An inspection crawler has a camera arm that swings up from its top. Two supports carry the arm's hinge, one with the servo, the other with a plain bush. I would like one design for both places: 10 a year.

Datum: the middle of the hinge, x along its axis, z up. The arm is 42 wide. The bush is 8 across, with a 0.8 mm flange that sits against the arm. The servo's 6 mm shaft comes in from outside; its flange has M2.5 holes at y 0, z −34 and y 9, z 9. The floor lies at z −66, with M4 threads at x ±36, y ±12. The cover closes at z 16, and walls stand at x ±62, y −34 and y 27.

Water drips in here. The servo stalls at 1.5 Nm, and a knock on the raised arm may press 20 N along the axis.

One bent strip can do both jobs: an upright cheek with a foot turned outwards, away from the arm. I cut it from 3 mm 5052-H32 sheet, which bends well, and anodise it against the drips.

The cheek's inner face is at x 22. That leaves 1 mm beside the arm, enough for the bush's 0.8 mm flange. An 8 mm hole on the axis seats the bush in one bracket and clears the 6 mm servo shaft in the other. Both brackets get the two M2.5 threads for the servo; the bush's bracket leaves them empty, which costs less than a second design.

The strip is 36 wide, so the servo's torque acts in its stiff plane. The knock bends it the weak way: 20 N × 60 mm at the bend, over 54 mm³, is 22 MPa.

The top ends at z 14, 2 mm under the cover, with rounded corners. Two 4.5 mm holes in the foot meet the floor's threads.

The part in CadQuery (millimetres):

```python
"""Mast bracket. About the camera arm's axis; one carries the servo, the other the bush."""

import cadquery as cq

CLEAR = {2.2: 2.5, 2.5: 2.9, 2.9: 3.4, 3: 3.4, 3.5: 4, 4: 4.5, 5: 5.5, 6: 6.6, 8: 9}   # clearance holes

PAN_Z = 23
PAN_T = 2
PAN_FLOOR = PAN_Z + PAN_T
MAST_Z = 91
MAST_FORK_X, MAST_FORK_T, MAST_FORK_W, MAST_FOOT_X, MAST_SERVO_BOLTS = 22, 3, 36, 36, [(0, -34), (9, 9)]
MAST_FOOT_BOLTS = [(MAST_FOOT_X, 12), (MAST_FOOT_X, -12)]
MAST_BUSH_D = 8

cheek, low = MAST_FORK_X + MAST_FORK_T, PAN_FLOOR - MAST_Z
foot = low + MAST_FORK_T

bracket = (
    cq.Workplane("XZ")
    .polyline([
        (MAST_FORK_X, low),
        (MAST_FOOT_X + 8, low),
        (MAST_FOOT_X + 8, foot),
        (cheek, foot),
        (cheek, 14),
        (MAST_FORK_X, 14),
    ])
    .close()
    .extrude(MAST_FORK_W / 2, both=True)
)

# square bend; its inside radius is one thickness
bracket = (
    bracket
    .edges("|Y").edges(cq.selectors.NearestToPointSelector((cheek, 0, foot))).fillet(MAST_FORK_T)
    .edges("|Y").edges(cq.selectors.NearestToPointSelector((MAST_FORK_X, 0, low))).fillet(2 * MAST_FORK_T)
    .faces(">Z").edges("|X").fillet(4)
)

bracket = (
    bracket
    .copyWorkplane(cq.Workplane("YZ", origin=(cheek, 0, 0)))
    .pushPoints([(0, 0)]).hole(MAST_BUSH_D)
    .copyWorkplane(cq.Workplane("YZ", origin=(cheek, 0, 0)))
    .pushPoints(MAST_SERVO_BOLTS).hole(2.5)
    .copyWorkplane(cq.Workplane("XY", origin=(0, 0, foot)))
    .pushPoints(MAST_FOOT_BOLTS).hole(CLEAR[4])
)

result = bracket
```
